This piece joins the base of a rack-carrying robot to its top plate, and holds the inner end of the pin on which the left drive arm swings. Its inner face is 165 mm from the centre line; the arm starts at 172. From the axle, rearward, and from the floor: the base is at height 35, and the top plate at 212 with M5 screws 208 mm out at ±40 and ±230. The 12 mm pin end is at 170, height 62, and brings 1.2 kN. A 60 mm square motor crosses at height 80; it goes in from outside, raised 10 mm, with a socket that reaches height 122. Caster pads cross at 214 to 274, up to height 109. At the front they start at −214, 106 high, and must stop on this piece after tilting 1.5° about the centre line. The casters' 75 mm wheels swivel about ±244, 154 mm out, and sweep a radius of 63 mm at height 38 and 56 mm at height 60, which this piece must clear. A buffer at −262 pushes up with 2 kN. Lift bridges, 90 to 98 mm high, join its inner face; boxes and cables need fixings. Yearly need: 400.

A flat wall with one flange does all this, so I cut it from 5 mm S235 and bend it once. The flange reaches 218 mm out and takes the top plate's screws.

The motor opening is 84 mm wide, open at the foot, and reaches up to height 134, because the raised socket passes at 132. Behind it the wall stands on the base and ends in an ear round the pin, with about 9 mm of steel outside the hole. The wall's feet end at ±177, 5 mm short of the caster wheels' sweep. The ear slopes out to 186 at height 60, where the sweep is narrower and passes it by 3 mm. The pin's end is 4.8 mm long, and presses on it with 1,200 / (12 × 4.8) = 21 MPa.

The rear notch clears the caster pad up to 120 mm. The front one ends at 106 + 170 × tan 1.5° = 110.5 mm, so its edge is the axle's stop. Its corner has a 10 mm radius, since the buffer twists the wall there. Holes are drilled after welding, which puts the pin where the finished frame needs it. Two 28 mm ports pass the cables.

The part in FreeCAD (millimetres):

```python
"""Left side member."""

import math
import FreeCAD as App
import Part
from FreeCAD import Vector

BASE_Z0, BASE_T = 27, 8
BASE_Z1 = BASE_Z0 + BASE_T
SIDE_X, SIDE_T, SIDE_STEP_Y, SIDE_FLANGE_X, SIDE_FLANGE_Y = 165, 5, 177, 218, 255
SIDE_Y = {-1: 280, 1: 304}  # the ends of the side members, front and rear
SIDE_OUT = SIDE_X + SIDE_T
MOTOR_WINDOW = (84, 134)  # width, top
BRIDGE_Z0 = 90
TOP_Z0 = 212
TOP_SCREWS = [(208, y) for y in (-230, -40, 40, 230)]
CASTER_Y = 244
CASTER_H = 98
CASTER_PLATE = (76, 60, 4)
CASTER_PAD_T = 8
PAD_NOTCH_Y = (CASTER_Y - 36, CASTER_Y + 36)
PAD_NOTCH_Z = 120
PIVOT_Y = 170
PIVOT_Z = 62
TAIL_Z0 = CASTER_H + CASTER_PAD_T
PIN_SPIGOT = (12, 4.8)
AXLE_SWING = 1.5
AXLE_STOP_Z = TAIL_Z0 + SIDE_OUT * math.tan(math.radians(AXLE_SWING))
AXLE_NOTCH_R = 10  # in the side members, which the axle's buffers twist; it runs out at the edge of the pads
AXLE_NOTCH_Y = CASTER_Y - CASTER_PLATE[1] / 2 - AXLE_NOTCH_R
BOX_EARS = 60
INNER_BOX_Z = 163
FRONT_BOX_Y = -110
REAR_BOX_Y = 110
COMPUTER_AT, OVER_ROCKER, CONTACTOR_EARS = (-208, 152), (105, 171), 33  # outside the side members: y, z
DOCK_CONTACTOR_AT, CHARGE_FUSES_AT = (200, 163), [(250, 155), (272, 155)]  # inside the left side member: y, z
FUSE_EARS = 28
CABLE_PORTS, CABLE_PORT_D = [(-20, 182), (20, 182)], 28  # through the side members: y, z
UP = Vector(0, 0, 1)
OUT = Vector(1, 0, 0)


def holes(places, way, d, depth):
    """Holes that run in from each place, against way."""
    return [Part.makeCylinder(d / 2, depth, place, -way) for place in places]


def polygon(points, origin, u, v):
    """A face through corners (u, v) or (u, v, radius)."""
    corners = [origin + u * p[0] + v * p[1] for p in points]
    starts, ends, arcs = [], [], []
    for k, p in enumerate(points):
        corner = corners[k]
        if len(p) > 2:
            r = p[2]
            back = (corners[k - 1] - corner).normalize()
            ahead = (corners[(k + 1) % len(corners)] - corner).normalize()
            half = back.getAngle(ahead) / 2
            middle = (back + ahead).normalize()
            start = corner + back * (r / math.tan(half))
            end = corner + ahead * (r / math.tan(half))
            arcs.append(Part.Arc(start, corner + middle * (r / math.sin(half) - r), end).toShape())
        else:
            start = end = corner
            arcs.append(None)
        starts.append(start)
        ends.append(end)
    edges = []
    for k, arc in enumerate(arcs):
        if arc:
            edges.append(arc)
        edges.append(Part.LineSegment(ends[k], starts[(k + 1) % len(starts)]).toShape())
    return Part.Face(Part.Wire(edges))


def web_threads():
    """(y, z) in the web of the side member, by thread."""
    units = [(FRONT_BOX_Y, INNER_BOX_Z), (REAR_BOX_Y, INNER_BOX_Z), OVER_ROCKER, COMPUTER_AT]
    boxes = [(y + k * BOX_EARS, z) for y, z in units for k in (1, -1)]
    ears = lambda places, reach: [(y, z + k * reach) for y, z in places for k in (1, -1)]
    return {4: boxes + ears([DOCK_CONTACTOR_AT], CONTACTOR_EARS), 3: ears(CHARGE_FUSES_AT, FUSE_EARS)}


def on_web(points):
    """Places on the outer face of the side member."""
    return [Vector(SIDE_OUT, y, z) for y, z in points]


# the section of the sheet, with a square bend of inner radius SIDE_T
section = [(SIDE_FLANGE_X, TOP_Z0), (SIDE_X, TOP_Z0, 2 * SIDE_T), (SIDE_X, BASE_Z1),
           (SIDE_OUT, BASE_Z1), (SIDE_OUT, TOP_Z0 - SIDE_T, SIDE_T), (SIDE_FLANGE_X, TOP_Z0 - SIDE_T)]
width, top = MOTOR_WINDOW
(near_notch, far_notch), ear = PAD_NOTCH_Y, PIVOT_Y + 16  # the ear carries the pivot, above the sweep of the rear caster
feet = {-1: [(SIDE_STEP_Y, BRIDGE_Z0, 6), (AXLE_NOTCH_Y, BRIDGE_Z0), (AXLE_NOTCH_Y, AXLE_STOP_Z, AXLE_NOTCH_R), (SIDE_Y[-1], AXLE_STOP_Z)],
        1: [(SIDE_STEP_Y, BASE_Z1 + 9), (ear, PIVOT_Z - 2), (ear, BRIDGE_Z0, 4), (near_notch, BRIDGE_Z0), (near_notch, PAD_NOTCH_Z, 6), (far_notch, PAD_NOTCH_Z, 6), (far_notch, BRIDGE_Z0), (SIDE_Y[1], BRIDGE_Z0)]}
front, rear = ([(e * y, *rest) for y, *rest in [(width / 2, top, 12), (width / 2, BASE_Z1), (SIDE_STEP_Y, BASE_Z1), *feet[e], (SIDE_Y[e], 180, 10), (SIDE_FLANGE_Y, 196), (SIDE_FLANGE_Y, TOP_Z0 + 1)]] for e in (-1, 1))

member = polygon(section, Vector(0, -SIDE_Y[1], 0), Vector(1, 0, 0), UP).extrude(Vector(0, 2 * SIDE_Y[1], 0))
outline = polygon(rear + front[::-1], Vector(0, 0, 0), Vector(0, 1, 0), UP).extrude(Vector(300, 0, 0))
member = member.common(outline)

cutters = holes(on_web([(PIVOT_Y, PIVOT_Z)]), OUT, PIN_SPIGOT[0], SIDE_T)
cutters += holes(on_web(CABLE_PORTS), OUT, CABLE_PORT_D, SIDE_T)
for size, points in web_threads().items():
    cutters += holes(on_web(points), OUT, size, SIDE_T)
cutters += holes([Vector(x, y, TOP_Z0) for x, y in TOP_SCREWS], UP, 5, SIDE_T)

result = member.cut(cutters).removeSplitter()
Part.show(result)
```
